- Closes the wiring chamber under a limit switch and carries its connector. Fitters remove it with hand tools.
- Datum: middle of the case's lower rim, 43×18 mm; x toward the connector, depths downward.
- Switch base: a 36.8×10.4 plug reaches 2.1 deep. Live wire tags hang to 10 deep.
- Gasket: 41.2×15.2 outside, 37.2×11.2 inside; its underside must be held at 1.0 deep.
- Connector: M10×0.75 shank, 7 long, on an axis 6.6 deep; its 12 mm shoulder at x 29.2. Resin is poured in behind it.
- Two spring clips, 0.3 thick, pull the cover up. Their ears lie along its sides, 17.2 apart, with slots 11×5.2 centred at x ±12.7, 6.3 deep. Their uprights stand 43.1 apart, each with an arch 13.2 wide, open below, centred 6.6 deep.
- Room: 20 thick, 19 deep.
- Coolant, IP67, −10 to +80 °C.
- 100,000 a year.

Live tags hang inside, so the cover is an insulator: glass-filled PBT, stiff enough to press a gasket evenly. At 100,000 a year it is injection moulded, with slides for the trough and the neck.

The trough is 37 × 10.6, which locates the cover on the base's plug with 0.1 all round. Its floor lies 11.5 deep, 1.5 below the tags, and is 2 thick. A step round the mouth, 41.4 × 15.4, seats the gasket.

Outside that step the side wall is 1.3 or less, too thin for screws, so the clips do the holding. Each side has two bosses, 10.8 × 5.1 and 0.4 high, in recesses that keep the ears within the 18 mm width. The bosses are ramped at their outer ends to spread the ears. The rim stops 0.3 short of the case, so the cover can rise while the clips latch.

The neck is 13 across, which leaves 1.5 of wall round the M10 thread. Its bore runs through into the trough for the leads and the resin.

The model, in build123d:

```python
"""Terminal cover. Heights (z) count up from the middle of its underside, 13.5 below the case's lower rim."""

from math import radians, tan
from build123d import *

LENGTH = 43
WIDTH = 18
ROOM_L, ROOM_W, ROOM_R, CORE_DRAFT = 39.6, 13.6, 1.8, 1.5
LEDGE_W = 0.9
COVER_L, COVER_Z, COVER_DRAFT = 43.8, 13.2, 0.6
NECK_D, NECK_X, NECK_Z, FOOT_W = 13, 29.2, 6.9, 7.6
TROUGH_L, TROUGH_W, TROUGH_Z = 37, 10.6, 2
CLIP_T = 0.3
RECESS = 0.4
CLIP_R = 4 * CLIP_T  # the tightest bend in spring strip
EAR_H, EAR_Z, EAR_TIP_X, EAR_KNEE_X = 10, 7.2, 4.9, 18.7
BOSS_X, BOSS_L, BOSS_H = 12.7, 11, 5.2
FIT = 0.1
REBATE_Z = 12.5
SHANK_D = 10
SHANK_PITCH = 0.75
SHANK_L = 7
PILOT_L = 2
MOUTH_L, THREADED_L = PILOT_L + 0.5, SHANK_L + 0.6  # the neck's thread lies between these depths
TAP_DRILL, NECK_L = SHANK_D - SHANK_PITCH, NECK_X - TROUGH_L / 2 + 1
UP = (Align.CENTER, Align.CENTER, Align.MIN)
DOWN = (Align.CENTER, Align.CENTER, Align.MAX)


def in_neck(x):
    return Plane((x, 0, NECK_Z), x_dir=(0, 0, 1), z_dir=(1, 0, 0)).location


def cover_block(length, width, radius):
    """A block of the terminal cover's height whose ends have draft from the middle plane."""
    with BuildPart() as block:
        x, y, lean = length / 2, width / 2, width / 2 * tan(radians(COVER_DRAFT))
        with BuildSketch() as plan:
            Polygon((x - lean, -y), (x, 0), (x - lean, y), (lean - x, y), (-x, 0), (lean - x, -y))
            fillet([v for v in plan.vertices() if abs(v.Y) > 1], radius)
        extrude(amount=COVER_Z)
    return block.part


def trough():
    with BuildPart() as hollow:
        with BuildSketch(Plane((0, 0, COVER_Z), x_dir=(1, 0, 0), z_dir=(0, 0, -1))):
            RectangleRounded(TROUGH_L, TROUGH_W, 1.5)
        extrude(amount=COVER_Z - TROUGH_Z, taper=CORE_DRAFT)
        fillet(hollow.edges().group_by(Axis.Z)[0], 0.8)
        with BuildSketch(Plane.XY.offset(REBATE_Z)):  # the gasket's seat
            RectangleRounded(ROOM_L + 2 * LEDGE_W, ROOM_W + 2 * LEDGE_W, ROOM_R + LEDGE_W)
        extrude(amount=COVER_Z - REBATE_Z)
    return hollow.part


def neck_core():
    with BuildPart() as core:  # origin in the neck's mouth
        Cylinder((SHANK_D + FIT) / 2, MOUTH_L, align=DOWN)
        Cone(TAP_DRILL / 2 - 0.4, TAP_DRILL / 2 - 0.2, NECK_L, align=DOWN)
    return core.part


def neck_bore():
    with BuildPart() as bore:  # drilled through and tapped
        Cylinder(TAP_DRILL / 2, NECK_L, align=DOWN)
        Cylinder(SHANK_D / 2, THREADED_L, align=DOWN)
    return bore.part


def cover_moulding():
    with BuildPart() as cover:
        add(cover_block(COVER_L, WIDTH, 1))
        with BuildSketch(Plane.XZ.offset(WIDTH / 2)):  # the clips lie sunk
            r, x = EAR_H / 2 + 0.2, EAR_TIP_X + EAR_H / 2 - 0.4
            with BuildLine():
                Polyline((x, EAR_Z - r), (COVER_L, EAR_Z - r), (COVER_L, EAR_Z + r + 2), (EAR_KNEE_X + 2, EAR_Z + r + 2), (EAR_KNEE_X, EAR_Z + r), (x, EAR_Z + r))
                CenterArc((x, EAR_Z), r, 90, 180)
            make_face()
            mirror(about=Plane.YZ)
        extrude(amount=-WIDTH / 2, taper=COVER_DRAFT, mode=Mode.SUBTRACT)
        add(cover_block(LENGTH, WIDTH - 2 * RECESS, CLIP_R))
        with BuildPart():  # bosses, ramped to spread the ears
            with BuildSketch(Plane.XZ.offset(WIDTH / 2 - 1)):
                with Locations((BOSS_X, EAR_Z - FIT / 2)):
                    SlotOverall(BOSS_L - 2 * FIT, BOSS_H - FIT)
            extrude(amount=1, taper=COVER_DRAFT)
            with BuildSketch():
                Polygon((BOSS_X + 3.2, -WIDTH / 2), (BOSS_X + BOSS_L / 2, -WIDTH / 2), (BOSS_X + BOSS_L / 2, CLIP_T - WIDTH / 2))
            extrude(amount=COVER_Z, mode=Mode.SUBTRACT)
            mirror(about=Plane.YZ)
        with BuildPart():  # the arch at the blind end
            with BuildSketch(Plane.YZ):
                SlotCenterToCenter(2 * NECK_Z, NECK_D, rotation=90)
            extrude(amount=-COVER_L)
            add(cover_block(COVER_L, WIDTH, 1), mode=Mode.INTERSECT)
        with BuildPart():  # the neck and its foot
            Box(NECK_X, FOOT_W, NECK_Z, align=(Align.MIN, Align.CENTER, Align.MIN))
            with Locations(in_neck(NECK_X)):
                Cylinder(NECK_D / 2, NECK_X - LENGTH / 2 + 0.3, align=DOWN)
            with Locations((0, 0, COVER_Z)):  # level with the rim under the case, so that the cover can rise for the clip to latch
                Box(COVER_L, WIDTH, NECK_D, align=UP, mode=Mode.SUBTRACT)
        split(bisect_by=Plane.XY.rotated((-COVER_DRAFT, 0, 0)))  # draft on the underside
        split(bisect_by=Plane.XZ)
        mirror(about=Plane.XZ)
        add([trough(), in_neck(NECK_X) * neck_core()], mode=Mode.SUBTRACT)
    return cover.part


with BuildPart() as cover:
    add(cover_moulding())
    add(in_neck(NECK_X) * neck_bore(), mode=Mode.SUBTRACT)

result = cover.part
```
